- Carries the impeller of a small axial fan at up to 20,000 rpm, for five years without a stop.
- Datum z = 0: the plane where the fan's two motors meet back to back. An identical shaft comes from the other side, and the two must not touch.
- Runs in two ball bearings with 3.00 mm bores, at z = 2.5 to 5.5 and 14 to 17. Their inner rings must be able to slide on it, because a spring pushes the rotor toward +z with about 2 N.
- A slit nylon washer, 0.5 thick with a 2.6 mm bore, bears on the lower inner ring from below and stops that movement.
- The plastic impeller is moulded round the other end, from z = 19.5 to 24.5, and must neither turn nor pull off.
- Motor torque goes straight to the impeller, not through this part.
- 200,000 a year.

With no drive torque to carry, the fits decide this part. It is stainless steel 420: cut from wire and pointed in a header, groove and knurl rolled, then hardened and ground. Hardness protects the surface where the rings slide.

The ground diameter is 2.99 mm, 0.01 under the bearing bore, so the spring can move the shaft and preload both bearings.

The washer's groove is 2.6 mm in diameter and runs from z = 2.0 to 2.7. It is 0.2 mm wider than the washer and reaches that far under the bearing, so the washer always meets the ring before the groove's end.

From z = 20 the shaft is knurled to 3.2 mm over 4.5 mm, which keys it into the plastic. The tail ends at z = 0.8, leaving 1.6 mm to the opposite shaft, and is tapered to enter the bearings.

The part in OpenSCAD (millimetres):

```openscad
// Shaft.

$fn = 96;

BEARING_BORE = 3;
BEARING_W = 3;
SHAFT_D = BEARING_BORE - 0.01;  // slides in the inner rings, so that the spring preloads them
SHAFT_Z = 0.8;
SHAFT_TOP = 24.5;
KNURL_D = 3.2;
KNURL_Z = 20;
TUBE_L = 17;
BEARING_Z = [2.5, TUBE_L - BEARING_W];
CLIP_T = 0.5;
GROOVE_D = 2.6;
GROOVE_W = 0.7;

module shaft_profile(r) {
    groove = BEARING_Z[0] - CLIP_T;
    polygon([
        [0, SHAFT_Z], [r - 0.3, SHAFT_Z], [r, SHAFT_Z + 0.5],
        [r, groove], [GROOVE_D / 2, groove],
        [GROOVE_D / 2, groove + GROOVE_W], [r, groove + GROOVE_W],
        [r, KNURL_Z], [KNURL_D / 2, KNURL_Z],
        [KNURL_D / 2, SHAFT_TOP - 0.4], [KNURL_D / 2 - 0.2, SHAFT_TOP],
        [0, SHAFT_TOP]
    ]);
}

rotate_extrude() shaft_profile(SHAFT_D / 2);
```
